**Job:** locks a grinder's dividing disc at each tooth. It springs into the disc, is drawn out by hand, and can be parked out so that the spindle turns freely.

**Neighbours,** measured back from the disc's face:
- Disc holes: 3 mm in diameter, 4 mm deep
- Guide bush: bore 10 mm back to 19, then 6 mm from 19 to its end at 46. A cross slot in that end is 2.5 mm wide and 5 mm deep.
- Spring: inside diameter 8.1 mm, standing on the step at 19; it needs 13 mm when the pin is in
- Knurled nut, M5, behind the bush
- Parking: a 2 mm cross pin that drops into the slot, or rests on the bush's end after a quarter turn

**Load:** 40 N sideways at the disc, thousands of cycles a year, in grit.

**Quantity:** 500 a year.

The pin slides and locates all day in grit, so it is C45, turned, hardened and ground.

The nose is 2.96 mm across and 3.5 mm long, with a lead-in to find the hole. At 40 N the pin bends most where it enters its 6 mm bore, about 21 mm from the load: 40 x 21 / 20.8 = 40 N/mm². A 9.9 mm collar behind the nose rests on the disc's face, which sets the depth, and takes the spring on its back.

The shank is 5.96 mm in the bush's 6 mm bore, guided over 27 mm. Ahead of the bore it thickens to 7.5 mm, inside the spring. This step meets the bush after 5 mm of pull, so the spring is never crushed, and the nose clears the disc by 1.5 mm.

The cross-pin hole is 42.6 mm behind the disc's face. After a quarter turn the pin parks 4.4 mm out, 0.9 mm clear of the disc. The M5 tail carries the knurled nut.

The part in build123d (millimetres):

```python
"""Index pin. Sprung into the disc; drawn back by its knurled nut and given a quarter turn, it rests on its cross pin and leaves the spindle free"""

import math
from collections import namedtuple
from build123d import *

RIGHT = (1, 0, 0)
LEFT = (-1, 0, 0)
BACK = (0, 1, 0)
UP = (0, 0, 1)
FIT = 0.04
PIN_PRESS = 0.02
LEAD_IN = 0.5
PITCH = {2: 0.4, 3: 0.5, 4: 0.7, 5: 0.8, 6: 1, 8: 1.25, 10: 1.5, 12: 1.75, 14: 1.5, 16: 2}  # coarse, but for M14
EDGE = 0.8
DISC_X = 66
INDEX_HOLE_D = 3
INDEX_LUG = (32, 44)
INDEX_BUSH_BORE = 10
INDEX_BUSH_FLOOR = 3
INDEX_STUD = (14, 24)
INDEX_PIN_D = 6
INDEX_STROKE = 5
INDEX_COLLAR_T = 6
PARK_PIN_D = 2
PARK_LIFT = 4.4


def tan(angle):
    return math.tan(math.radians(angle))


def frame(at, way=UP, turn=0):
    """A place whose z points along way, turned about it; before the turn, its x lies along x, or along y if way does."""
    return Plane(at, x_dir=BACK if abs(Vector(way).X) > 0.999 else None if Vector(way).X else RIGHT, z_dir=way).location * Rot(0, 0, turn)


def outline(points, plane=Plane.XY, radius=0):
    with BuildSketch(plane) as sketch:
        with BuildLine():
            Polyline(*points, close=True)
        make_face()
        if radius:
            fillet(sketch.vertices(), radius)
    return sketch.sketch


def turned(profile, mode=Mode.ADD, place=Location(), radius=0):
    """A profile of (radius, z) points, revolved about the z of place."""
    revolve(place * outline(profile, Plane.XZ, radius), Axis.Z.located(place), mode=mode)


def boss(places, way, d, length, mode=Mode.ADD):
    with Locations(*[frame(at, way) for at in places]):
        Cylinder(d / 2, length, align=(Align.CENTER, Align.CENTER, Align.MIN), mode=mode)


def drill(places, way, d, depth):
    boss(places, way, d, depth, Mode.SUBTRACT)


Holes = namedtuple("Holes", "name kind places way d depth pitch", defaults=[0])


def core_size(hole):
    """The drill that goes before a tap or reamer."""
    less = {"tap": hole.pitch or PITCH.get(hole.d), "ream": 0.25 if hole.d > 13 else 0.2}
    return math.floor(20 * (hole.d - less.get(hole.kind.split()[0], 0)) + 0.01) / 20


def drill_point(d):
    return d / 2 / tan(59)


def sink(chart):
    """Cuts the holes of a chart; under a blind thread or fit the drill goes deeper."""
    for hole in chart:
        drill(hole.places, hole.way, hole.d, hole.depth)
        if hole.kind in ("drill", "tap", "ream"):
            core, depth = core_size(hole), hole.depth + {"drill": 0, "tap": 3 * PITCH.get(hole.d, 0), "ream": 2}[hole.kind]
            with BuildPart(mode=Mode.PRIVATE) as bit:
                turned([(0, 0), (core / 2, 0), (core / 2, depth), (0, depth + drill_point(core))])
            add([frame(at, hole.way) * bit.part for at in hole.places], mode=Mode.SUBTRACT)


def stud_relief(d):
    """Diameter and width of the relief between a thread and its shoulder."""
    return round(d - 1.5 * PITCH[d], 1), max(2, math.ceil(1.6 * PITCH[d]))


def threaded_end(d, length, z=0):
    """A stud below z."""
    neck, width = stud_relief(d)
    turned([(0, 0), (neck / 2, 0), (neck / 2, -width), (d / 2, -width), (d / 2, EDGE - length), (d / 2 - EDGE, -length), (0, -length)], place=Pos(0, 0, z))


PIN_SEAT, PIN_SHOULDER = (INDEX_LUG[1] + z - DISC_X for z in (INDEX_BUSH_FLOOR, -INDEX_STUD[1] - 1))
PIN_STOP, PIN_STOP_D, PIN_STUD, PIN_COLLAR_D, PIN_NOSE = PIN_SEAT + INDEX_STROKE, 7.5, (5, 10), INDEX_BUSH_BORE - 0.1, 3.5
PIN_TIP = [((INDEX_HOLE_D - FIT) / 2 - less, z) for less, z in ((LEAD_IN, PIN_NOSE), (0, PIN_NOSE - LEAD_IN), (0, 0))]
PIN_SHANK = [*(((INDEX_PIN_D - FIT) / 2, z) for z in (PIN_SHOULDER, PIN_STOP)), *((PIN_STOP_D / 2, z) for z in (PIN_STOP, -INDEX_COLLAR_T)), (PIN_COLLAR_D / 2, -INDEX_COLLAR_T)]
PARK_Z = PIN_SHOULDER + 1 + PARK_LIFT - PARK_PIN_D / 2
PARK_HOLE = Holes("cross pin", "ream through", [(INDEX_PIN_D / 2, 0, PARK_Z)], LEFT, PARK_PIN_D - PIN_PRESS, INDEX_PIN_D)

with BuildPart() as pin:
    turned([(0, PIN_NOSE), *PIN_TIP, (PIN_COLLAR_D / 2, 0), *reversed(PIN_SHANK), (0, PIN_SHOULDER)])
    threaded_end(*PIN_STUD, PIN_SHOULDER)
    sink([PARK_HOLE])

result = pin.part
```
